Five posts hold an electronics shelf of about 4.5 kg above the floor plate of a mobile robot, which makes ten a year. Each stands between the 6 mm floor plate and the 3 mm shelf, whose facing surfaces are 205 mm apart; both have a 5.5 mm clearance hole on the post's axis, reached by a driver from outside. Motors and battery trays leave a free circle 24 mm across around each axis, the robot accelerates at no more than 0.5 m/s², and the air is humid.

At about 9 N each on average, the load does not size this post; its threads do. I saw 12 mm round 6061-T6 to 205 mm and tap both ends M5, 16 mm deep. That leaves 3.5 mm of metal around the thread, and the post stays well inside its 24 mm circle.

Screws from below and above clamp the plates against the sawn ends, so the post needs no flange or nut. The ends must be square and all five lengths alike, or the shelf is pulled crooked. I therefore saw the set against one stop. Bare aluminium is good enough in humid air.

The part in CadQuery (millimetres):

```python
"""High post."""

import cadquery as cq

post_d = 12
post_tap = 16
high_post_h = 205


def post(length):
    return (
        cq.Workplane("XY")
        .circle(post_d / 2)
        .extrude(length)
        .faces(">Z")
        .workplane()
        .hole(5, post_tap)
        .faces("<Z")
        .workplane()
        .hole(5, post_tap)
    )


result = post(high_post_h)
```
